The ankle of a motorized leg trainer is worked by a push rod. One plate on each side passes its force to the foot socket; this one also locates the joint sideways. Datum: ankle axis, x toward the foot, distances out from the middle plane, in mm.

- Rod pin: 8 diameter at (-34, 74.5), with three M2.5 flange screws on a 13 circle.
- With the toes fully down, the edge of a shank plate lying in the same layer comes to 12.6 from the pin's centre.
- Foot socket: face at 20, hollowed to a radius of 29.5 round the ankle axis, M4 threads at (56, ±12.5), 4 mm dowels standing out at (42.5, ±13).
- Bearing 25 x 37 x 10, outer face at 27. Its cover has a 37 pilot and four M2.5 screws on a 46 circle, seated at 28.
- Fixed tongue beside it: face at 10. A spacer of 28.5 diameter runs from there through this plate to the bearing's inner ring.
- Peak share of this plate: 1.45 kN at the pin, 40 N m into the socket.
- 20 a year.

The shank plate's edge decides the shape of the arm's tip. With only 12.6 mm from the pin's centre, I round the tip at 9.5 mm. That leaves 3.1 mm of air and still 5.5 mm of metal round the bore.

From the tip the outline runs tangent to a hub of 29 mm radius, and on the foot's side to a rectangle 38 mm high that covers the socket's screws and dowels. The plate is 8 mm of 6061. A boss deepens the hub inward, so that the whole bearing is seated, and stops 0.5 mm short of the tongue.

The two dowels are 26 mm apart. At 40 N m each takes 40 / 0.026 = 1.5 kN, or 122 MPa of shear, and the M4 screws only clamp. Their holes are a slip fit, so the plate comes off the socket. The bearing seat is 0.02 mm under size, for a press fit that locates the joint.

The model, in build123d:

```python
"""Ankle crank near."""

import math
from build123d import *

RANGE = {"Hip": (-5, 120), "Knee": (-10, 130), "Ankle": (-25, 45)}
PITCH = {2: 0.4, 2.5: 0.45, 3: 0.5, 4: 0.7, 5: 0.8, 8: 1.25}
TAP_DRILL = {2.5: 2.05, 3: 2.5, 4: 3.3, 5: 4.2, 8: 6.8}
CLEAR = {2.5: 2.9, 3: 3.4, 4: 4.5, 5: 5.5}
SINK = 2.24  # countersink of ISO 10642, in diameters
LEAD_IN = 0.3
DOWEL_D = 4
DOWEL_SLIP = DOWEL_D + 0.03
HUB_R = 29
TONGUE_W = 20
HEAD_W = 40  # between the crank plates
CRANK_T = 8
CRANK_OUT = HEAD_W / 2 + CRANK_T
BOSS_IN = TONGUE_W / 2 + 0.5  # inner face of a crank plate's boss
BOSS_BORE, BOSS_RELIEF = 29, 1  # the bore centres the spacer until the axle is in; the relief keeps the shoulder off the inner ring
SHOULDER_D = 33  # the bore of what bears on an outer ring
BEARING_D = 37
BEARING_W = 10
BEARING_SEAT = {True: BEARING_D - 0.02, False: BEARING_D + 0.02}  # the near outer ring is pressed (N7) and locates the joint; the far one slides (G6)
BEARING_FLOAT = 0.3  # room on each side of the far outer ring
BEARING_OUT = CRANK_OUT - 1
BEARING_IN = BEARING_OUT - BEARING_W
CAP_PCD = 46
CAP_TAP = 7.5
HALL_R = 22
MAGNET_W, MAGNET_T, CREEP_ZONE = 3, 2, 7  # a strip keeps the switch on until so many degrees before each stop
PIVOT_D = 8
PIVOT_PCD = 13
PIVOT_ROOT_R = 0.8  # under the flange, which holds the pin square against the jack's force; the seat's chamfer clears it
CRANK_PIN = {"Hip": (-23, -100.5), "Knee": (-72.5, -40), "Ankle": (-34, 74.5)}
TIP_R = 9.5
HEAD_FRONT, HEAD_TOP, HEAD_R, HEAD_CORNER_V = 66, 12, 20, -13.5
HIP_ARM_ROOT = (19, -33, 6.5)
HEAD_SCREWS = [(57.5, -1.5), (17, -30.5)]
HEAD_DOWELS = [(58, 8), (4.5, -34)]
CORNER_R = 6.5  # inside corners take a 12 mm cutter
CRANK_CLIP = (36, 8, 70)  # the cables' axis and heading on the far plate
HIP_NECK_ANGLE = -45
LEAD_WAY = {"Hip": (95, 0, 9), "Knee": (81, 5, 7.5), "Ankle": (81, 5, 7.5)}  # the sensor leads' radial passage: how far out they turn to the far side, its direction and its bore
SOCKET_FRONT = 63
SOCKET_H = 38
SOCKET_SCREWS = [(56, -12.5), (56, 12.5)]
SOCKET_DOWELS = [(42.5, -13), (42.5, 13)]
CLIP_D = {"thigh": 10, "shank": 8}  # they grip four cables on the thigh, and two on the shank
CLIP_LEG = 8
DOWN = (Align.CENTER, Align.CENTER, Align.MAX)
UP = (Align.CENTER, Align.CENTER, Align.MIN)


def polar(r, angle, about=(0, 0)):
    return about[0] + r * math.cos(math.radians(angle)), about[1] + r * math.sin(math.radians(angle))


def heading(p):
    return math.degrees(math.atan2(p[1], p[0]))


def circle_of(pcd, count, first, about=(0, 0)):
    return [polar(pcd / 2, first + k * 360 / count, about) for k in range(count)]


def tangent(a, b):
    """Direction of the outward normal on the line that runs anticlockwise from circle a to circle b (x, y, r)."""
    return heading((b[0] - a[0], b[1] - a[1])) - math.degrees(math.acos((a[2] - b[2]) / math.dist(a[:2], b[:2])))


def blend(point, radius):
    """Rounds the corner of the open sketch that lies at point."""
    fillet(vertices().sort_by_distance((*point, 0))[0], radius)


def corners(*points):
    """A face through corners (x, y), or (x, y, radius) where they are rounded."""
    with BuildSketch() as sketch:
        Polygon(*[p[:2] for p in points], align=None)
        for p in points:
            if len(p) > 2:
                blend(p[:2], p[2])
    return sketch.sketch


def wrap(*circles):
    """The face inside a band laid anticlockwise round circles (x, y, r)."""
    normals = [tangent(a, b) for a, b in zip(circles, circles[1:] + circles[:1])]
    with BuildSketch() as sketch:
        with BuildLine():
            for k, (a, b) in enumerate(zip(circles, circles[1:] + circles[:1])):
                CenterArc(a[:2], a[2], normals[k - 1], (normals[k] - normals[k - 1]) % 360)
                Line(polar(a[2], normals[k], a), polar(b[2], normals[k], b))
        make_face()
    return sketch.sketch


def slab(sketch, z0, z1, mode=Mode.ADD, plane=Plane.XY):
    """Extrudes a flat sketch between two heights of a plane."""
    extrude(plane.offset(z0) * sketch, amount=z1 - z0, dir=plane.z_dir, mode=mode)


def rod(d, z0, z1, at=(0, 0), mode=Mode.ADD):
    with Locations((*at, z0)):
        Cylinder(d / 2, z1 - z0, align=UP, mode=mode)


def on(points, z, side=1):
    """Places on the face at height z, on the upper (1) or lower (-1) side, each looking out of the piece."""
    return [Location((x, y, side * z), (0 if side > 0 else 180, 0, 0)) for x, y in points]


def drilled(places, d, depth, mouth=0):
    """Holes into the piece, with a 90 degree countersink or lead-in of diameter mouth."""
    with Locations(*places):
        Cylinder(d / 2, depth, align=DOWN, mode=Mode.SUBTRACT)
        if mouth:
            Cone(d / 2, mouth / 2, (mouth - d) / 2, align=DOWN, mode=Mode.SUBTRACT)


def reamed(places, d, depth):
    drilled(places, d, depth, d + 2 * LEAD_IN)


def countersunk(places, m, depth):
    drilled(places, CLEAR[m], depth, SINK * m)


def pilot_depth(m, depth):
    return depth + 2 * PITCH[m]


def tapped(places, m, depth, through=False):
    drilled(places, m, depth)
    if not through:
        drilled(places, TAP_DRILL[m], pilot_depth(m, depth))


def clip_reach(link):
    return CLIP_D[link] / 2 + CLIP_LEG


def clip_screw(clip, link):
    return polar(clip_reach(link), clip[2] - 90, clip)


def link_angle(joint, angle):
    """Direction of the moving link, seen from its block's neck."""
    return 180 - HIP_NECK_ANGLE - angle if joint == "Hip" else 180 + angle if joint == "Knee" else 180 - angle


def magnet_arc(joint):
    """On the far crank: the middle and the span of the limit switch's path between the two creep zones."""
    hand, (low, high) = 1 if joint == "Knee" else -1, RANGE[joint]
    return hand * (LEAD_WAY[joint][1] - link_angle(joint, (low + high) / 2)), high - low - 2 * CREEP_ZONE


def magnet_groove(joint):
    middle, span = magnet_arc(joint)
    with BuildSketch() as groove:
        with BuildLine(mode=Mode.PRIVATE):
            path = CenterArc((0, 0), HALL_R, middle - span / 2, span)
        SlotArc(path, MAGNET_W + 0.2)
    return groove.sketch


LINK_BELOW = {"Hip": "thigh", "Knee": "shank"}
CRANK_NEAR = {"Hip": -1, "Knee": 1, "Ankle": 1}
RING_TURN = {"Hip": heading(CRANK_PIN["Hip"]) + 45, "Knee": heading(CRANK_PIN["Knee"]) + 45, "Ankle": 45}
HEAD_CORNER = (HEAD_FRONT - HEAD_R, HEAD_CORNER_V, HEAD_R)
HEAD_NORMAL = tangent((*CRANK_PIN["Knee"], TIP_R), HEAD_CORNER)


def head_underside(u):
    """The head's lower face runs on as the knee crank's edge."""
    x, y = polar(HEAD_R, HEAD_NORMAL, HEAD_CORNER)
    return y + (u - x) * math.tan(math.radians(HEAD_NORMAL + 90))


def pivot_screws(at, first):
    return circle_of(PIVOT_PCD, 3, first, at)


def pivot_seat(at, first, z, side, thickness):
    drilled(on([at], z, side), PIVOT_D, thickness, PIVOT_D + 2 * PIVOT_ROOT_R)
    tapped(on(pivot_screws(at, first), z, side), 2.5, thickness, through=True)


def crank_outline(joint):
    hub, tip = (0, 0, HUB_R), (*CRANK_PIN[joint], TIP_R)
    with BuildSketch() as sketch:
        if joint == "Ankle":
            add(wrap(hub, tip))
            add(corners((0, -SOCKET_H / 2), (SOCKET_FRONT, -SOCKET_H / 2, 2), (SOCKET_FRONT, SOCKET_H / 2, 2), (0, SOCKET_H / 2)))
            for v in (-SOCKET_H / 2, SOCKET_H / 2):
                blend((math.sqrt(HUB_R**2 - v**2), v), CORNER_R)
        else:
            add(wrap(hub, tip, HIP_ARM_ROOT if joint == "Hip" else HEAD_CORNER))
            add(corners((0, head_underside(0)), (HEAD_FRONT, head_underside(HEAD_FRONT), HEAD_R), (HEAD_FRONT, HEAD_TOP, 5), (0, HEAD_TOP + 5)))
            blend(polar(HUB_R, 31), CORNER_R)
            if joint == "Hip":
                blend((25, head_underside(25)), CORNER_R)
    return sketch.sketch


def crank_fixings(joint):
    """Screw size, screws and dowels that hold a crank plate to its bar or socket."""
    return (4, SOCKET_SCREWS, SOCKET_DOWELS) if joint == "Ankle" else (5, HEAD_SCREWS, HEAD_DOWELS)


def seat_depth(near):
    return CRANK_OUT - BEARING_IN + (0 if near else BEARING_FLOAT)


joint = "Ankle"
near = True

side = CRANK_NEAR[joint] * (1 if near else -1)
m, screws, dowels = crank_fixings(joint)
with BuildPart() as plate:
    slab(crank_outline(joint), side * HEAD_W / 2, side * CRANK_OUT)
    rod(2 * HUB_R, *sorted((side * BOSS_IN, side * HEAD_W / 2)))
    reamed(on([(0, 0)], CRANK_OUT, side), BEARING_SEAT[near], seat_depth(near))
    drilled(on([(0, 0)], CRANK_OUT, side), SHOULDER_D, seat_depth(near) + BOSS_RELIEF)
    reamed(on([(0, 0)], -BOSS_IN, -side), BOSS_BORE, CRANK_OUT - BOSS_IN)
    tapped(on(circle_of(CAP_PCD, 4, RING_TURN[joint]), CRANK_OUT, side), 2.5, CAP_TAP)
    countersunk(on(screws, CRANK_OUT, side), m, CRANK_T)
    reamed(on(dowels, CRANK_OUT, side), DOWEL_SLIP, CRANK_T)
    pivot_seat(CRANK_PIN[joint], heading(CRANK_PIN[joint]), CRANK_OUT, side, CRANK_T)
    if not near:  # the limit switch's magnet, and a cable clip
        slab(magnet_groove(joint), side * BOSS_IN, side * (BOSS_IN + MAGNET_T), Mode.SUBTRACT)
        if joint != "Ankle":
            tapped(on([clip_screw(CRANK_CLIP, LINK_BELOW[joint])], CRANK_OUT, side), 4, CRANK_T, through=True)

result = plate.part
```
